At the wrist of a palletizing robot the forearm's nose, an eye 124 mm wide, hangs a housing on two tapered bearings with 50 mm bores, each centred 97 mm from the middle. This part is the axis through eye and bearings: the outer faces of the two inner rings lie 214 mm apart, and rings, spacers and eye must be held together without play, yet a fitter must be able to assemble it in the hall without a press. Each bearing brings up to 6 kN while the joint swings through about 106°; 300 a year.

The bearings' bore settles the diameter, and strength follows easily. With 6 kN acting 35 mm outside the eye, bending is 210 N m on 12.3 cm³, or 17 MPa.

What matters more is the fit. I grind the pin 0.03 mm under 50, so it pushes in by hand. The play is then taken away endwise: an M12 thread, 26 mm deep, in each end takes a screw and washer that squeeze the whole stack.

For that the pin must never be the longest piece, so it is 213 mm, 1 mm shorter than the stack. The washers then bear on the bearing rings and not on the pin.

It is turned from 42CrMo4, then hardened and ground, so that repeated fitting doesn't score it. A 2 mm chamfer at both ends leads it through the bearings.

The part in build123d (millimetres):

```python
"""Wrist pin."""

import math
from typing import NamedTuple
from build123d import *

UP, DOWN = (0, 0, 1), (0, 0, -1)
LEAD_IN = 0.8
G_QUARTER = 13.16  # pipe thread G 1/4, ISO 228
PITCH = {3: 0.5, 4: 0.7, 5: 0.8, 6: 1, 8: 1.25, 10: 1.5, 12: 1.75, G_QUARTER: 1.337, 16: 2, 18: 1, 20: 2.5, 22: 1.5, 24: 2, 25: 1.5, 30: 2}
PIN_PLAY = 0.03


class Pivot(NamedTuple):
    """One side of a fork. The bearings stand back to back: washers on the pin's ends clamp cones, shims, spacers and eye, and tie the fork's ears together."""
    bearing: tuple
    seal: tuple
    lip: float  # the bore behind the seal
    spacer: tuple  # the diameter that meets the cone, and the length
    cage: float  # room between seal and cup
    washer: float
    sunk: float  # the bearing, under the fork's face
    cap: tuple
    screws: tuple  # the cap's: size and pitch circle

    @property
    def inner(self):
        """From the eye's face to the bearing."""
        return self.spacer[1] + SHIM

    @property
    def outer(self):
        return self.inner + self.bearing[2]

    @property
    def face(self):
        return self.outer + self.sunk


SHIM = 1
SMALL = Pivot((50, 80, 20), (58, 72, 8), 64, (56, 24), 4, 62, 10, (114, 12), (8, 96))
NOSE_EYE = 62


def chamfered(profile):
    """The corners (r, z) of a turned profile, in which a third number breaks that corner."""
    corners = []
    for before, p, after in zip(profile[-1:] + profile, profile, profile[1:] + profile[:1]):
        for q in (before, after) if len(p) > 2 else ():
            share = p[2] / math.dist(p[:2], q[:2])
            corners.append((p[0] + (q[0] - p[0]) * share, p[1] + (q[1] - p[1]) * share))
        corners += [p] * (len(p) == 2)
    return corners


def half_section(profile):
    return Face(Wire.make_polygon([(r, 0, z) for r, z in chamfered(profile)]))


class Bore(NamedTuple):
    """A machined hole: "drill", "countersunk", "ream", "tap" (d is the thread's size), "sink" (a flat counterbore) or "seat" (a fitting one, with a lead-in)."""
    kind: str
    at: tuple
    along: tuple
    d: float
    depth: float
    through: bool = True
    other_pitch: float = 0

    @property
    def pitch(self):
        return self.other_pitch or PITCH.get(self.d, 0)

    @property
    def lead(self):
        """The width of the cone at its mouth."""
        return {"ream": LEAD_IN, "seat": LEAD_IN, "countersunk": 0.56 * self.d}.get(self.kind, 0)

    @property
    def drill(self):
        return {"tap": round(self.d - self.pitch + 0.001, 1), "ream": self.d - 0.3}.get(self.kind, self.d)

    @property
    def drilled_depth(self):
        return self.depth + (0 if self.through else 3 * self.pitch if self.kind == "tap" else 0.5 if self.kind == "ream" else 0)


def bores(kind, d, depth, points, level, along=DOWN, through=True):
    """Holes at points of the plane that lies at level across their direction."""
    axis = [abs(v) for v in along].index(1)
    return [Bore(kind, (*p[:axis], level, *p[axis:]), along, d, depth, through) for p in points]


def cutters(holes):
    """What the holes take away, drill points and lead-ins included."""
    solids = []
    for h in holes:
        r, lead = h.d / 2, h.lead
        profile = [(0, -1), (r + lead, -1)] + [(r + lead, 0), (r, lead)] * (lead > 0)
        if h.through:
            profile += [(r, h.depth - lead), (r + lead, h.depth), (r + lead, h.depth + 1), (0, h.depth + 1)] if h.kind == "ream" else [(r, h.depth), (0, h.depth)]
        else:
            profile += [(r, h.depth)] + [(h.drill / 2, h.depth), (h.drill / 2, h.drilled_depth)] * (h.kind != "drill") + [(0, h.drilled_depth + 0.3 * h.drill)]
        solids.append(Plane(h.at, z_dir=h.along) * Solid.revolve(half_section(profile), 360, Axis.Z))
    return solids


def pin_profile(pivot, far_eye, near_eye):
    """Slides through eye and cones; it ends 1 short of the far cone's back, so that the washers clamp."""
    r, far, near = (pivot.bearing[0] - PIN_PLAY) / 2, 1 - far_eye - pivot.outer, near_eye + pivot.outer
    return [(0, far), (r, far, 2), (r, near, 2), (0, near)]


def pin_taps(profile):
    return bores("tap", 12, 26, [(0, 0)], profile[-1][1], through=False) + bores("tap", 12, 26, [(0, 0)], profile[0][1], UP, False)


WRIST_PIN = pin_profile(SMALL, NOSE_EYE, NOSE_EYE)
profile = WRIST_PIN
holes = pin_taps(WRIST_PIN)

with BuildPart() as piece:
    revolve(half_section(profile), Axis.Z)
    if holes:
        add(cutters(holes), mode=Mode.SUBTRACT)

result = piece.part
```
